The yoke of a bearing heater swings on an upright pin between two stops. One fixed dowel serves both: the yoke's arm meets it when shut, and this part, which turns with the yoke, must meet it when open.

Datum: the pin's axis with the yoke shut; x points away from the yoke, y to the rear, z up from the pole faces.

- Arm: 10 mm thick, along −x, rear face at y = 5. It ends at x = −14.5 on a sleeve of 29 mm diameter. Both are S355 and start at z = 3.
- Dowel: hardened, 10 mm diameter, centre at x = −32.5, y = 10 (radius 34), top at z = 16.
- The yoke opens by 90°, anticlockwise from above, and must stop there.
- Nothing may touch the dowel in between.
- Load: 200 N at the yoke's free end, 400 mm from the axis.
- 400 needed yearly.

Seen from the yoke, the dowel travels 90° round the sleeve, from the arm's rear face to x = 10, y = 32.5. The part needs a striking face there and a clear path before it.

I cut it from 12 mm S355 plate by laser; it welds to arm and sleeve. Its straight edge lies on the arm and its hollow fits the 29 mm sleeve, so both hold it. At z = 3 to 15 its whole thickness meets the dowel.

The rim has a 28 mm radius. The dowel's near side is at 34 − 5 = 29 mm, which leaves 1 mm. Past the rim stands a horn 9.5 mm wide. Its face is set 5 mm, the dowel's radius, off the line from axis to dowel, so contact comes at 90°.

The pull gives 200 × 400 / 34 = 2,350 N on the horn. It acts 6.5 mm outside the rim: 2,350 × 6.5 / (12 × 9.5² / 6) = 85 N/mm², well within S355.

CAD program (FreeCAD, mm):

```python
"""Stop quadrant. Welded into the corner behind the yoke's arm and sleeve; its rim passes inside the dowel. Origin: in the sleeve's axis, on the quadrant's underside, which is at z = 3 from the brief's datum."""

import math
import FreeCAD as App
import Part
from FreeCAD import Vector

ARM_T = 10
SLEEVE_D = 29
YOKE_SWING, DOWEL_RADIUS = 90, 34
DOWEL_D = 10
DOWEL_ANGLE = 180 - math.degrees(math.asin((ARM_T + DOWEL_D) / 2 / DOWEL_RADIUS))
STOP_PLATE_T = 12
QUADRANT_R = 28
HORN_ROOT = 10
HORN_REACH = 38

opened = DOWEL_ANGLE - YOKE_SWING
origin, z_axis = Vector(0, 0, 0), Vector(0, 0, 1)

quadrant = Part.makeCylinder(QUADRANT_R, STOP_PLATE_T)
quadrant = quadrant.common(
    Part.makeBox(2 * QUADRANT_R, QUADRANT_R, STOP_PLATE_T, Vector(-QUADRANT_R, ARM_T / 2, 0))
)

clearance = Part.makeBox(
    QUADRANT_R, QUADRANT_R, STOP_PLATE_T, Vector(0, -DOWEL_D / 2 - QUADRANT_R, 0)
)
quadrant = quadrant.cut(clearance.rotated(origin, z_axis, opened))

horn_w = (SLEEVE_D - DOWEL_D) / 2
horn = Part.makeBox(
    HORN_REACH - HORN_ROOT, horn_w, STOP_PLATE_T, Vector(HORN_ROOT, -DOWEL_D / 2 - horn_w, 0)
)
quadrant = quadrant.fuse(horn.rotated(origin, z_axis, opened))

quadrant = quadrant.cut(Part.makeCylinder(SLEEVE_D / 2, STOP_PLATE_T))

result = quadrant.removeSplitter()
Part.show(result)
```
